The chassis of a rail-bound warehouse crane is a welded box beam, and this part stiffens it from inside. The box is 231.9 mm wide between its side plates and 266.9 mm high between bottom and top plate, with weld seams along its inner corners. Four of these parts stand across the beam. Two of them lie under the front and back walls of the mast, where each must pass up to 150 kN from the top plate into the side plates. The top plate goes on after them, and under the mast their upper edges are then out of reach. At 40 cranes a year that makes 160 pieces.

A flat plate that fills the box carries the mast's wall load straight into the side plates, so I leave it without a hole. It is laser-cut from 12.7 mm S355, 231.9 x 266.9 mm.

The corners are cut off by 25 mm to clear the seams. That leaves 182 mm bearing under the top plate: 150 kN over 182 x 12.7 mm is 65 N/mm². Each side keeps 217 mm of edge for welding, where the plate's shear is 27 N/mm².

Under the mast it can be welded only to the bottom and side plates, since its upper edge is out of reach once the top plate is on. The load from above passes by contact, so the height is cut to the full 266.9 mm and the top plate must be pressed down on it before welding.

The model, in build123d:

```python
"""Beam diaphragm."""

from build123d import *

Z = Vector(0, 0, 1)
T13 = 12.7
T19 = 19.05
CHASSIS_TOP = 435
BEAM_BOTTOM = 130
BEAM_WEB_Y = 135


def outline(points, radius=0):
    with BuildSketch() as sketch:
        with BuildLine():
            Polyline(*points, close=True)
        make_face()
        if radius:
            fillet(sketch.vertices(), radius)
    return sketch.sketch


def plate(sketch, thickness, z=0, mode=Mode.ADD):
    extrude(Plane.XY.offset(z) * sketch, thickness, dir=Z, mode=mode)


def clipped(u0, u1, v0, v1, corner):
    """A rectangle with its corners cut off to clear weld seams."""
    return outline([(u0 + corner, v0), (u1 - corner, v0), (u1, v0 + corner), (u1, v1 - corner), (u1 - corner, v1), (u0 + corner, v1), (u0, v1 - corner), (u0, v0 + corner)])


with BuildPart() as diaphragm:
    plate(clipped(T19 - BEAM_WEB_Y, BEAM_WEB_Y - T19, BEAM_BOTTOM + T19, CHASSIS_TOP - T19, 25), T13)

result = diaphragm.part
```
